This cover closes the gear room of a small robot servo and holds the front ends of its shafts. Heights are from the seam; positions are from the output axis, toward the long end. 50,000 a year, indoors, greased inside.

- Seam: 40 × 20 mm, ending 10 mm ahead of the axis. The next case part has a 0.5 mm high spigot, 1.15 mm inside the outline.
- Output bearing, 10 mm outside, from 10.9 to 13.4 mm: 82 N. The 6 mm shaft passes out.
- Two brass bushes, 3 mm across and 2 mm long, from 10.2 mm, at 10.8 and 19.65 mm: 200 and 70 N.
- Gears to clear: 17.2 mm across on the axis up to 7.5 mm; 15.4 mm at the first bush up to 1.6 mm and 14.8 mm up to 10.1 mm; at the second, 14.8 mm up to 3.2 mm, 10 mm up to 4.5 mm, 7.4 mm up to 7.4 mm and 4.1 mm up to 10.1 mm.
- Four 1.7 mm case screws at −8 and 28 mm, 7.5 mm each side; heads 3.2 mm, seated at 11 mm.
- A bracket lies on the outer face at 13 mm. Its 1.7 mm screws enter 5 mm at (27, 0) and (20, ±7).
- A turning disc starts at 15 mm.

The cover must hold a bearing and two pins in line while leaving nearly all its width to the gears. I mould it in PA6-GF30: the busier bush stands 0.2 mm out of its boss and presses on the plastic with 200 / (3 × 1.8) = 37 MPa, which asks for the glass filling.

- The walls are 1.1 mm at the seam, which leaves 0.2 mm beside the largest gear. The roof is 1.5 mm.
- The bearing needs more height than the roof gives, so a round pad rises 1.5 mm outside. It stays 0.5 mm under the turning disc.
- The bearing seat is 10.04 mm, with six small ribs whose crests lie on 9.92 mm. The ribs crush as the bearing goes in and take up moulding scatter. The shoulder touches only the outer ring.
- Both bushes are moulded in, so one tool sets their spacing.
- The bracket screws get 5.6 mm deep pilot holes in bosses run into the walls.
- The case screws' heads sink 2 mm, below the bracket.

The part in build123d (millimetres):

```python
"""Front cover. The output axis is z, the seam lies at z = 27 with the roof above it, and the long end points toward -x."""

import math
from collections import namedtuple
from build123d import *

case_length, case_width, case_height = 40, 20, 40
axis_to_end = 10
case_x = axis_to_end - case_length / 2
rear_seam, front_seam = 11, 27
corner_r = 1.5
wall, roof = 1.2, 1.5
draft_angle = 0.5
bevel_height, bevel_angle = 1.5, 25
pad_d, pad_height, pad_angle = 13.4, 1.5, 15
rear_inset = (front_seam - rear_seam) * math.tan(math.radians(draft_angle))
rim_wall = 1.1  # at the seam, round the gears
post_r = 1.9
recess_r, recess_depth = 2.2, 2  # for the heads of the case screws
lead_in = 0.2
crush_rib_count, crush_rib_r, crush, seat_play = 6, 0.6, 0.08, 0.04  # a moulded bearing seat: tight on its ribs, free between them, on the diameter
tapping_pilot = 1.4
tapping_clear = 1.8
pilot_depth, boss_r, boss_floor = 5.6, 1.7, 1
rear_square, rear_square_x = 15, -20.5
corner_span = 2 * (case_x - rear_square_x) + rear_square
corners = [(case_x + i * corner_span / 2, j * rear_square / 2) for i in (-1, 1) for j in (-1, 1)]
hole_circle = 14
front_circle_x = -20
front_holes = [(front_circle_x - hole_circle / 2, 0), (front_circle_x, -hole_circle / 2), (front_circle_x, hole_circle / 2)]
Teeth = namedtuple("Teeth", "module count shift backlash angle", defaults=(0.03, 20))
stepped_pinion_teeth, upper_wheel_teeth = Teeth(0.3, 11, 0.4, 0.01), Teeth(0.3, 48, -0.4, 0.02)
upper_pinion_teeth, output_teeth = Teeth(0.4, 12, 0.5, 0.01), Teeth(0.4, 42, -0.5, 0.02)
centre_x = -output_teeth.module * (output_teeth.count + upper_pinion_teeth.count) / 2
second_x = centre_x - upper_wheel_teeth.module * (upper_wheel_teeth.count + stepped_pinion_teeth.count) / 2
end_play, gear_edge = 0.05, 0.1
bush_d, bush_length, bush_boss_d = 3, 2, 5.6
first_pinion_length = 2.75
upper_pinion_length = 6.55
bearing_d = 10
bearing_width = 2.5
output_hub_top = 8.7
bearing_float = 0.2  # more than the mouldings and the gear scatter together
deck_bush_z = 25.7
first_gear_z = deck_bush_z + bush_length + end_play
upper_gear_z = first_gear_z + first_pinion_length + end_play
upper_gear_top = upper_gear_z + upper_pinion_length
cover_bush_z = upper_gear_top + 2 * end_play
output_z = 29
upper_bearing_z = output_z + output_hub_top + bearing_float
bearing_boss_d, shaft_hole_d = 12.4, 6.5


def section(points):
    """A half section (radius, height) to revolve about z."""
    with BuildSketch(Plane.XZ) as half:
        with BuildLine():
            Polyline(points, close=True)
        make_face()
    return half.sketch


def drafted(sketch, height, angle=draft_angle):
    """The sketch extruded up or down, narrowing by the draft as it goes."""
    prisms = []
    for face in sketch.faces():
        with BuildPart() as prism:
            extrude(face, height, dir=(0, 0, 1))
            draft(prism.faces().filter_by(lambda f: abs(f.normal_at().Z) < 0.5), Plane.XY.offset(face.center().Z), math.copysign(angle, height))
        prisms.append(prism.part)
    return prisms


def crush_ribs(z, crest_d, outward):
    """Round ribs whose crests lie on this diameter: outward on a post, else inward in a bore."""
    with BuildSketch(Plane.XY.offset(z)) as ribs:
        with PolarLocations(crest_d / 2 + (-crush_rib_r if outward else crush_rib_r), crush_rib_count, 180 / crush_rib_count):
            Circle(crush_rib_r)
    return ribs.sketch


def corner_holes(d, z0, z1, mouth=0):
    """The four corner holes, each cored by two drafted pins that meet halfway at diameter d."""
    end = d / 2 + (z1 - z0) / 2 * math.tan(math.radians(draft_angle))
    top = [(end, z1 - mouth), (end + mouth, z1)] if mouth else [(end, z1)]
    with BuildPart() as pins:
        revolve(section([(0, z0), (end, z0), (d / 2, (z0 + z1) / 2), *top, (0, z1)]))
    return [Location(corner) * pins.part for corner in corners]


def case_outline(z, inset):
    with BuildSketch(Plane.XY.offset(z)) as outline:
        with Locations((case_x, 0)):
            RectangleRounded(case_length - 2 * inset, case_width - 2 * inset, corner_r)
    return outline.sketch


def corner_pads(z, r, places=corners):
    """Round the case screws at radius r, and run out past the two nearest walls."""
    reach = 8
    with BuildSketch(Plane.XY.offset(z)) as pads:
        with Locations([(x + math.copysign(reach / 2 - r, x - case_x), y + math.copysign(reach / 2 - r, y)) for x, y in places]):
            RectangleRounded(reach, reach, r)
    return pads.sketch


def room_outline(z, inset, post):
    """The inside of the case, between its four corner posts."""
    with BuildSketch(Plane.XY.offset(z)) as room:
        with Locations((case_x, 0)):
            Rectangle(case_length - 2 * inset, case_width - 2 * inset)
        add(corner_pads(0, post), mode=Mode.SUBTRACT)
        fillet(room.vertices().filter_by(lambda v: abs(abs(v.Y) - case_width / 2 + inset) < 1e-6 or abs(abs(v.X - case_x) - case_length / 2 + inset) < 1e-6), 0.5)
    return room.sketch


def wall_bosses(z, places):
    """Screw bosses, each run into the nearest wall."""
    with BuildSketch(Plane.XY.offset(z)) as bosses:
        for x, y in places:
            way = Vector(0, math.copysign(1, y)) if y else Vector(-1, 0)
            with Locations(Vector(x, y) + way * boss_r):
                SlotCenterToCenter(2 * boss_r, 2 * boss_r, rotation=90 if y else 0)
        add(case_outline(0, wall / 2 + rear_inset), mode=Mode.INTERSECT)
    return bosses.sketch


def bush_room():
    """What a moulded-in bush and the mould's pin in it keep free."""
    with BuildPart() as room:
        Cylinder(bush_d / 2, bush_length, align=(Align.CENTER, Align.CENTER, Align.MIN))
        chamfer(room.edges().filter_by(GeomType.CIRCLE), gear_edge)
    return room.part


ceiling, bearing_top = case_height - roof, upper_bearing_z + bearing_width
with BuildPart() as cover:
    add(drafted(case_outline(front_seam, 0), case_height - bevel_height - front_seam))
    add(drafted(cover.faces().sort_by(Axis.Z)[-1], bevel_height, bevel_angle))
    with BuildSketch(Plane.XY.offset(case_height)):
        Circle(pad_d / 2)
    extrude(amount=pad_height, taper=pad_angle)
    fillet(cover.edges().sort_by(Axis.Z)[-1], 0.5)
    with BuildPart(mode=Mode.SUBTRACT):
        # The gear room, less all that hangs from its ceiling
        add(drafted(room_outline(front_seam, rim_wall, post_r), ceiling - front_seam))
        add(drafted(corner_pads(ceiling, recess_r + wall), -(recess_depth + wall - roof)), mode=Mode.SUBTRACT)
        add(drafted(wall_bosses(ceiling, front_holes), -(pilot_depth + boss_floor - roof)), mode=Mode.SUBTRACT)
        with BuildSketch(Plane.XY.offset(ceiling)):
            Circle(bearing_boss_d / 2)
            with Locations((second_x / 2, 0)):
                Rectangle(-second_x, wall)
            with Locations((centre_x, 0)):
                Rectangle(wall, case_width - wall)
        extrude(amount=upper_bearing_z - ceiling, mode=Mode.SUBTRACT)
        with BuildSketch(Plane.XY.offset(ceiling)):
            with Locations((centre_x, 0), (second_x, 0)):
                Circle(bush_boss_d / 2)
        extrude(amount=cover_bush_z + lead_in - ceiling, taper=draft_angle, mode=Mode.SUBTRACT)
    # Seat of the upper bearing; its ribs grip the outer ring, and its shoulder touches that ring only
    seat = (bearing_d + seat_play) / 2
    revolve(section([(0, upper_bearing_z), (seat + 0.3, upper_bearing_z), (seat, upper_bearing_z + 0.3), (seat, bearing_top), (seat - 0.5, bearing_top),
                     (seat - 0.7, bearing_top + 0.2), (shaft_hole_d / 2, bearing_top + 0.2), (shaft_hole_d / 2, case_height + pad_height), (0, case_height + pad_height)]), mode=Mode.SUBTRACT)
    extrude(crush_ribs(bearing_top, bearing_d - crush, outward=False), 0.4 - bearing_width)
    with Locations([(x, 0, cover_bush_z) for x in (centre_x, second_x)]):
        add(bush_room(), mode=Mode.SUBTRACT)
    add(drafted(corner_pads(case_height, recess_r), -recess_depth, 2), mode=Mode.SUBTRACT)
    add(corner_holes(tapping_clear, front_seam, case_height - recess_depth), mode=Mode.SUBTRACT)
    with Locations([(x, y, case_height) for x, y in front_holes]):
        CounterSinkHole(tapping_pilot / 2, tapping_pilot / 2 + lead_in, pilot_depth, 90)

result = cover.part
```
